Staff steer a 70 kg hospital workstation by a grip on the front of its tray, and sometimes lean on it.

- Tray wall: formed plastic, 3 mm thick. It is flat for 19 mm above and 25 mm below the grip's centre line.
- Over the middle 172 mm the wall steps back, reaching 26 mm over the middle 144 mm.
- Two M4 screws come through the wall from inside, 99 mm either side of the middle.
- Worst load: 250 N straight down on the bar.
- Room for four fingers behind the bar, and for a name plate of 115 × 17 mm, with round ends, on its front.
- Wiped with disinfectant; no sharp edges.
- 100 a year.

The tray already gives 26 mm of finger room, so the grip can stay low. It is a flat U that stands out by 30 mm. The gap inside it is 14 mm deep, which makes 40 mm in all behind the bar.

The bar is 16 mm thick and 30 mm high, which suits a load from above. Even as a simple beam between the screws, it sees 250 × 198 / 4 = 12,400 N mm. Over a section modulus of about 2,200 mm³, with the edges rounded, that is under 6 MPa.

It is printed in PETG lying flat, so the layers run round the U and bending doesn't pull them apart. Paint closes the surface for cleaning.

Each foot has a hole for a brass M4 insert, because threads in the plastic would wear out. The edges of the bar and legs are rounded to 4 mm. A field of 116 × 18 mm with round ends, sunk by 1 mm, takes the name plate.

The part in CadQuery (millimetres):

```python
"""Front grip. z = 0 lies on the tray's wall, z points out of it and y points up."""

import cadquery as cq


def loop_grip(span, reach, bar, depth, slant):
    """A flat U that stands on z = 0, with a brass insert's hole in each foot."""
    foot, top = span / 2 + bar / 2, span / 2 + bar / 2 - slant
    outer = (
        cq.Workplane("XZ")
        .polyline([(foot, 0), (top, reach), (-top, reach), (-foot, 0)])
        .close()
        .extrude(depth / 2, both=True)
        .edges("|Y and >Z")
        .fillet(bar + 4)
    )
    foot, top = span / 2 - bar / 2, span / 2 - bar / 2 - 0.7 * slant
    inner = (
        cq.Workplane("XZ")
        .polyline([(foot, 0), (top, reach - bar + 2), (-top, reach - bar + 2), (-foot, 0)])
        .close()
        .extrude(depth / 2, both=True)
        .edges("|Y and >Z")
        .fillet(7)
    )
    holes = cq.Workplane("XY").pushPoints([(-span / 2, 0), (span / 2, 0)]).circle(5 / 2).extrude(10)
    return outer.cut(inner).edges("not (|Y or <Z)").fillet(4).cut(holes)


FRONT_GRIP_SPAN = 198


def make_front_grip():
    reach = 30
    # sunk field for the name plate
    field = cq.Workplane("XY").workplane(offset=reach).slot2D(116, 18).extrude(-1)
    return loop_grip(FRONT_GRIP_SPAN, reach, 18, 30, 10).cut(field)


result = make_front_grip()
```
